A star-shaped wheel gets its click from four of these, pressed inward by springs. At 20,000 switches a year that makes 80,000.

Measure from the wheel's axis, outward along the guide. At rest the part sits in a valley between two convex flanks of radius 5, centred 1.17 out and 3.44 to either side. Its nose, of radius 1, is then centred at 6.09. Each crest lifts it by 2.84.

The guide is 7.7 wide and 5.6 deep. Its walls start at 7.7 and its end is at 17.35. The spring is 5.2 outside and 3.7 inside; its outer end rests at 17.7. It should be 9.8 long at rest, for 12 N, and gives 29 N on the crest.

Fitters lay part and spring together into an open housing, so the spring must not jump out. Greased polyamide all round.

Low friction decides the feel of the click, so I choose acetal, which runs well on polyamide. It is moulded in one piece, in a mould that parts along its middle, and gated at the end of a leg, off the sliding faces.

The nose is a round of radius 1 between flats at 53 degrees to the axis. At rest the wheel touches it 35 degrees off the axis, and less as it lifts. The round reaches to 37 degrees, so its edge never scrapes the wheel.

The body is 7.4 wide and 5.2 thick, with 0.15 of play at each side. It ends 8 mm behind the nose's centre. On the crest that is about 16.9, still short of the guide's end.

The spring sits 1.85 behind the nose's centre, between two legs, so guide length and spring length share the same room. A peg, 3.4 across and 5 long, holds the spring while the housing is open.

CAD program (OpenSCAD, mm):

```openscad
// Slider. The origin is the nose's centre, at rest 6.09 out from the wheel's axis; x runs outward along the guide.

$fn = 96;

RUN = 0.15;
SLIDER_W = 7.4;
SLIDER_L = 8;
SLIDER_T = 5.2;
SLIDER_R = 1;
SLIDER_POINT = 53;
SHOULDER_R = 0.5;
SLIDER_SEAT = 1.85;
SLIDER_PEG_D = 3.4;
SLIDER_PEG = 5;
DETENT_SPRING_OUTER = 5.2;

eps = 0.01;

half = SLIDER_W / 2;
point = SLIDER_R / sin(SLIDER_POINT);
shoulder = half / tan(SLIDER_POINT) - point;

module outline() {
    hull() {
        circle(SLIDER_R);
        for (side = [1, -1])
            translate([shoulder + SHOULDER_R * tan(SLIDER_POINT / 2), side * (half - SHOULDER_R)])
                circle(SHOULDER_R);
        translate([SLIDER_L - 1, -half])
            square([1, SLIDER_W]);
    }
}

module spring_pocket() {
    width = DETENT_SPRING_OUTER + 2 * RUN;
    translate([SLIDER_SEAT, -width / 2])
        square([SLIDER_L - SLIDER_SEAT + eps, width]);
}

module slider() {
    linear_extrude(SLIDER_T, center = true)
        difference() {
            outline();
            spring_pocket();
        }
    // the peg keeps the spring while the detent is open
    translate([SLIDER_SEAT - eps, 0, 0])
        rotate([0, 90, 0])
            cylinder(d = SLIDER_PEG_D, h = SLIDER_PEG + eps);
}

slider();
```
